- This gear passes the motor's torque to the input shaft of a robot's shoulder reducer.
- Datum: the shaft's shoulder, 40 mm across. From there the shaft is 35 mm for 27 mm, with a 10 x 8 x 22 key centred at 13 mm and standing 3 mm proud.
- Mating pinion: 28 teeth, module 3, 20 degrees, face from 0 to 28 mm, on a centre 96 mm away.
- Backlash in the mesh: 0.12 mm.
- Room: 60 mm radius about the shaft; a cover lies at 30 mm.
- Torque on this gear: 37 N m rated, 91 N m peak, both ways. Speed up to 2,590 rpm.
- Runs in grease, in a closed case.
- Yearly need: 1,000.

A 96 mm centre distance at module 3 means 64 teeth in the pair, so this gear has 36. Its tip circle is 114 mm, 3 mm inside the room.

The teeth are 26 mm wide, so the pinion's 28 mm face covers them and the gear stops 1 mm short of the step in the shaft. Peak torque gives 91 / 0.054 = 1,690 N at the teeth, and 1,690 / (26 x 3 x 0.377) = 57 MPa at their roots. Wear and noise matter more: the pitch line runs at 14.6 m/s. So the gear is hobbed from 16MnCr5, case-hardened and ground on the flanks, each tooth 0.06 mm thin to give half the backlash.

The body is a plain disc without a hub. Its 34.97 mm bore is pressed on against the shoulder, and a through keyway carries the reversing torque.

The part in CadQuery (millimetres):

```python
"""Shoulder wheel. The shaft's shoulder, the brief's datum, lies at z = 6; the shaft's end points toward +z."""

import math
import cadquery as cq

LEAD_IN = 0.5


def polar(r, angle):
    return r * math.cos(math.radians(angle)), r * math.sin(math.radians(angle))


def keyway_reach(height, sunk, d):
    return d / 2 + height - sunk + 0.3


key_width, key_height, key_sunk = 10, 8, 5
BACKLASH = 0.02  # of the module, off each gear's teeth: the flanks are ground after hardening, to ISO 1328 grade 5


def tooth_ring(module, teeth, z0, z1):
    """What the hob takes from a blank: all that lies outside 20 degree involute teeth."""
    pitch = module * teeth / 2
    base, root, tip = pitch * math.cos(math.radians(20)), pitch - 1.25 * module, pitch + 1.1 * module

    def involute(r):
        angle = math.acos(min(base / r, 1))
        return math.tan(angle) - angle

    def flank(r, k, side):
        half = (math.pi / 2 - BACKLASH) / teeth + involute(pitch) - involute(r) + 0.12 * max(base - r, 0) / r
        return polar(r, 360 * k / teeth + side * math.degrees(half))

    middle = (base + tip) / 2
    ring = cq.Workplane("XY", origin=(0, 0, z0)).circle(tip + module).moveTo(*flank(root, 0, -1))
    for k in range(teeth):
        if k > 0:
            ring = ring.lineTo(*flank(root, k, -1))
        ring = (
            ring.lineTo(*flank(base, k, -1))
            .threePointArc(flank(middle, k, -1), flank(tip, k, -1))
            .lineTo(*flank(tip, k, 1))
            .threePointArc(flank(middle, k, 1), flank(base, k, 1))
            .lineTo(*flank(root, k, 1))
        )
    return ring.close().extrude(z1 - z0)


module, teeth = 3, 36
z0, z1 = 6, 32
outside, inside = 114, 34.97

blank = (
    cq.Workplane("XY", origin=(0, 0, z0))
    .circle(outside / 2)
    .circle(inside / 2)
    .extrude(z1 - z0)
    .edges("%CIRCLE")
    .chamfer(LEAD_IN)
)
keyway = cq.Workplane("XY", origin=(0, 0, z0)).box(
    keyway_reach(key_height, key_sunk, inside), key_width, z1 - z0, centered=(False, True, False)
)

result = blank.cut(keyway).cut(tooth_ring(module, teeth, z0, z1))
```
